On the 1.2 mm end wall of a washing tank, this part holds the pivot post of the lid's folding stay and the fixed end of the spring that latches it. From the post's axis and the wall's inner face, the post has a 10 mm pilot under a 15 mm base, the stay thrusts with up to 345 N in a plane 23.75 mm off the wall, and the spring, of 1.5 mm wire, hooks in at that same distance, 160 mm to the rear and 51 mm up, where it pulls forward and about 14 degrees downward with up to 44 N. The cleaner's surface lies 42 mm below the axis, the closed lid 64 mm above it and the tank's rear wall 176 mm behind it; plan for 3,000 a year.

Post and spring share one piece, so the distance between them, which sets the spring's pull, comes from one blank and one bend and does not depend on where two parts are welded.

The thrust acts 23.75 mm off the wall and tips the post with 345 x 23.75 = 8.2 N m. A flat pad of 2 mm DC01, 73 mm high at the post and 206 mm long, spreads this over the thinner wall. A 10.2 mm hole locates the post's pilot before welding.

Towards the rear the pad narrows to 43 mm, since only the spring's 44 N acts there. A tab 16 mm wide turns out from its top edge and reaches 28 mm from the wall, with a 4 mm eye in the stay's plane. Most of the pull runs along the tab's width, its stiff direction.

The pad ends 30 mm below the axis, 12 mm above the cleaner, so the bath does not reach behind it. Splashes that run down the wall still can, and would rust the joint; a bead of seam sealer round the pad's edge, laid before painting, must keep them out.

CAD program (CadQuery, mm):

```python
"""Stay bracket. Pad on the end wall, above the fill; it carries the post at its origin, and turns out into an eye for the spring."""

import cadquery as cq

THICK = 2
PIN_PLAY = 0.5
POST_BASE_H = 10
POST_PILOT = 10
LOWER_W = 23
PAD_REACH, PAD_DROP, EYE_TAB_L, EYE_TAB_W, EYE_D, EYE_EDGE = 35, 30, 28, 16, 4, 5
SPRING_EYE = cq.Vector(0, 160, 51)  # from the post's axis, in the stay's plane
STAY_OFF = THICK + POST_BASE_H + (PIN_PLAY + LOWER_W) / 2

front, top = SPRING_EYE.y - EYE_EDGE, SPRING_EYE.z - 4 * THICK
back = front + EYE_TAB_W
pad = (
    cq.Workplane("YZ")
    .polyline([(-PAD_REACH, -PAD_DROP), (PAD_REACH, -PAD_DROP), (back, 0), (back, top), (-PAD_REACH, top)])
    .close()
    .extrude(THICK)
    .edges("|X and (<Y or <Z)")
    .fillet(5)
    .faces(">X")
    .workplane(origin=(0, 0, 0))
    .hole(POST_PILOT + 0.2)
)

tab_top = SPRING_EYE.z + THICK / 2
bend = 2 * THICK  # outer radius
tab = (
    cq.Workplane("XZ", origin=(0, back, 0))
    .moveTo(0, top)
    .lineTo(0, tab_top - bend)
    .tangentArcPoint((bend, tab_top), relative=False)
    .lineTo(EYE_TAB_L, tab_top)
    .lineTo(EYE_TAB_L, tab_top - THICK)
    .lineTo(bend, tab_top - THICK)
    .tangentArcPoint((THICK, tab_top - bend), relative=False)
    .lineTo(THICK, top)
    .close()
    .extrude(EYE_TAB_W)
    .edges("|Z and >X")
    .fillet(3)
    .faces(">Z")
    .workplane(origin=(STAY_OFF, SPRING_EYE.y, tab_top))
    .hole(EYE_D, THICK)
)

result = pad.union(tab)
```
